This is the middle of a servo motor's frame, 158 mm between the faces of its two end castings; measure from the front face and the shaft's axis, with X to the right and Y up as seen from the rear. It holds a steel stator stack, 160 ±0.06 mm across and 98 mm long, which enters from the rear and starts at 31 mm, against 60 N m and at up to 115 C. Each end casting has a 167.99 mm spigot, 7 mm long with an O-ring, and a 4 mm dowel standing out 6 mm at (-49.5, -72.5). M10 screws reach up to 20 mm in: at the front at (-46.5, 82), (82, 46.5), (46.5, -82) and (-82, -46.5), at the rear at (±82, ±46.5). 215 W or more must pass from the stator to still air. Outside, stay within a 220 mm square and clear of 16 mm screw heads at 45 degrees on a 200 mm circle, driven from behind. 3,000 a year.

Nothing in the outline needs to change along the length, so I saw it from a 6063-T6 extrusion and bore it from both ends.

The screw heads reach in to a radius of 92 mm, so the section is a 178 mm circle there. The M10 threads lie 94 mm out and need metal beyond it: four lobes, 108 mm wide, carry them. The thinnest wall beside a thread is 1.9 mm, at the lobe's rounded corner.

The stator seat is 159.7 mm. With the smallest stack and an H6 bore, 0.215 mm of interference remains. Aluminium outgrows steel by about 0.17 mm at 115 C, so it still grips. A 156 mm shoulder stops the stack at 31 mm.

Shrinking distorts the ends, so the 168 H6 registers are turned last, true to the stator's bore. Dowel holes are 4.2 mm, since the registers do the centring. Eight grooves in each lobe, 4.76 mm wide and up to 7.6 mm deep, add cooling surface. They don't bring the housing to 215 W by itself: painted, and at 115 C in still air of 40 C, its outside sheds about 130 W. The other 85 W must cross the bolted faces into the end castings, so both end faces stay unpainted. Each has over 3,000 mm² of contact; at 10,000 W/m²K, even one alone passes the 85 W with a drop of under 3 K. Of the end castings' designer I ask 0.09 m² of painted open surface between the two, counting what is bolted on behind them. A few degrees cooler than the housing, it sheds about 1,000 W/m², or 90 W; bare metal would shed about half of that.

CAD program (CadQuery, mm):

```python
"""Housing. Its registers are turned to size last, true to the bore of the potted stator.

Both end faces stay unpainted, since they pass heat to the end castings.
"""

from math import radians, sqrt, tan
import cadquery as cq

HALF = 178 / 2
LOBE_W, LOBE_R, LOBE_ROOT_R = 108, 8, 8
FLANGE_L = 35
HOUSING_L = 158
Z_HOUSING = FLANGE_L
REGISTER_D = 168
REGISTER_DEPTH = 9
TIE_OFFSET, TIE_OUT = 46.5, 82  # M10 at 20 N m: 10 kN each, and 25 MPa in the thin wall beside the thread
TIE_THREAD_L = 24
FRONT_TIES = [(-TIE_OFFSET, TIE_OUT), (TIE_OUT, TIE_OFFSET), (TIE_OFFSET, -TIE_OUT), (-TIE_OUT, -TIE_OFFSET)]
SHIELD_TIES = [(sx * TIE_OUT, sy * TIE_OFFSET) for sx, sy in ((1, 1), (-1, 1), (-1, -1), (1, -1))]
DOWEL_AT = (-49.5, -72.5)
DOWEL_HOLE_L = 6.5
DOWEL_FREE_D = 4.2  # the dowels are fast in the end castings, and only clock the housing
GROOVE_FIRST, GROOVE_PITCH, GROOVES, GROOVE_W, GROOVE_ROOT_D = 19.2, 6, 4, 4.76, 178.6
SHOULDER_D = 156
SHRINK = 0.3
Z_STACK = 66
STATOR_D = 160
COARSE = {3: 0.5, 4: 0.7, 5: 0.8, 6: 1, 8: 1.25, 10: 1.5, 12: 1.75}


def revolved(points):
    """The solid turned about Z from a half section with corners (r, z)."""
    return cq.Workplane("XZ").polyline(points).close().revolve(360, (0, 0, 0), (0, 1, 0))


def lobed():
    """The frame's outline: a circle with four lobes."""
    r, w, corner, root = HALF, LOBE_W / 2, LOBE_R, LOBE_ROOT_R
    flat = w - corner
    hollow_y = sqrt((r + root) ** 2 - (w + root) ** 2)
    foot = ((w + root) * r / (r + root), hollow_y * r / (r + root))
    # each side as (end point, arc radius), clockwise from the top lobe's left shoulder
    side = [
        ((flat, r), None),
        ((w, r - corner), corner),
        ((w, hollow_y), None),
        (foot, -root),
        ((foot[1], foot[0]), r),
        ((hollow_y, w), -root),
        ((r - corner, w), None),
        ((r, flat), corner),
    ]
    outline = cq.Workplane("XY").moveTo(-flat, r)
    for _ in range(4):
        for end, radius in side:
            outline = outline.radiusArc(end, radius) if radius else outline.lineTo(*end)
        side = [((y, -x), radius) for (x, y), radius in side]
    return outline.close()


def drilled(d, depth, point=140):
    """A drilled hole from z = 0 to its full depth, with the drill's point beyond."""
    return revolved([(0, 0), (d / 2, 0), (d / 2, depth), (0, depth + d / 2 / tan(radians(point / 2)))])


def tapped(d, depth, pitch=None):
    """A blind thread along +Z, with its tap drill three pitches deeper."""
    pitch = pitch or COARSE[d]
    drill = drilled(round(d - pitch + 0.01, 1), depth + 3 * pitch)
    return drill.union(cq.Workplane("XY").circle(d / 2).extrude(depth))


def facing_front(z):
    """A plane at z for features that run toward the front; X and Y keep their places through mirrored()."""
    return cq.Plane(origin=(0, 0, z), xDir=(1, 0, 0), normal=(0, 0, -1))


def mirrored(places):
    return [(x, -y) for x, y in places]


def placed(tool, plane, places):
    """The tool, repeated at those places on the plane."""
    shape = tool.val()
    return cq.Workplane(plane).pushPoints(places).eachpoint(lambda loc: shape.moved(loc), True)


GROOVE_CENTRES = [(across, sqrt(((GROOVE_ROOT_D + GROOVE_W) / 2) ** 2 - across**2))
                  for across in sorted(side * (GROOVE_FIRST + k * GROOVE_PITCH) for side in (1, -1) for k in range(GROOVES))]


def register_bore(z, way):
    """The bore that takes a register spigot, from its mouth at z inward, as (r, z)."""
    r = REGISTER_D / 2
    return [(r + 0.6, z), (r, z + way * 1.5), (r, z + way * REGISTER_DEPTH)]


SEAT_R = (STATOR_D - SHRINK) / 2
HOUSING_FRONT_BORE = [*register_bore(0, 1), (SHOULDER_D / 2, REGISTER_DEPTH), (SHOULDER_D / 2, Z_STACK - Z_HOUSING)]
HOUSING_REAR_BORE = [*register_bore(HOUSING_L, -1), (SEAT_R + 0.6, HOUSING_L - REGISTER_DEPTH), (SEAT_R, HOUSING_L - REGISTER_DEPTH - 2), (SEAT_R, Z_STACK - Z_HOUSING)]

# the housing's outside, with eight cooling grooves in each lobe
housing = lobed().extrude(HOUSING_L)
grooves = (
    cq.Workplane("XY")
    .pushPoints([(out + 10, across) for across, out in GROOVE_CENTRES])
    .slot2D(20 + GROOVE_W, GROOVE_W)
    .extrude(HOUSING_L)
)
for turn in (0, 90, 180, 270):
    housing = housing.cut(grooves.rotate((0, 0, 0), (0, 0, 1), turn))

housing = housing.cut(revolved([(0, 0), *HOUSING_FRONT_BORE, *reversed(HOUSING_REAR_BORE), (0, HOUSING_L)]))

tie_hole = tapped(10, TIE_THREAD_L)
dowel_hole = drilled(DOWEL_FREE_D, DOWEL_HOLE_L)
for face, ties, dowels in ((cq.Plane.XY(), FRONT_TIES, [DOWEL_AT]), (facing_front(HOUSING_L), SHIELD_TIES, mirrored([DOWEL_AT]))):
    housing = housing.cut(placed(tie_hole, face, ties)).cut(placed(dowel_hole, face, dowels))

result = housing
```
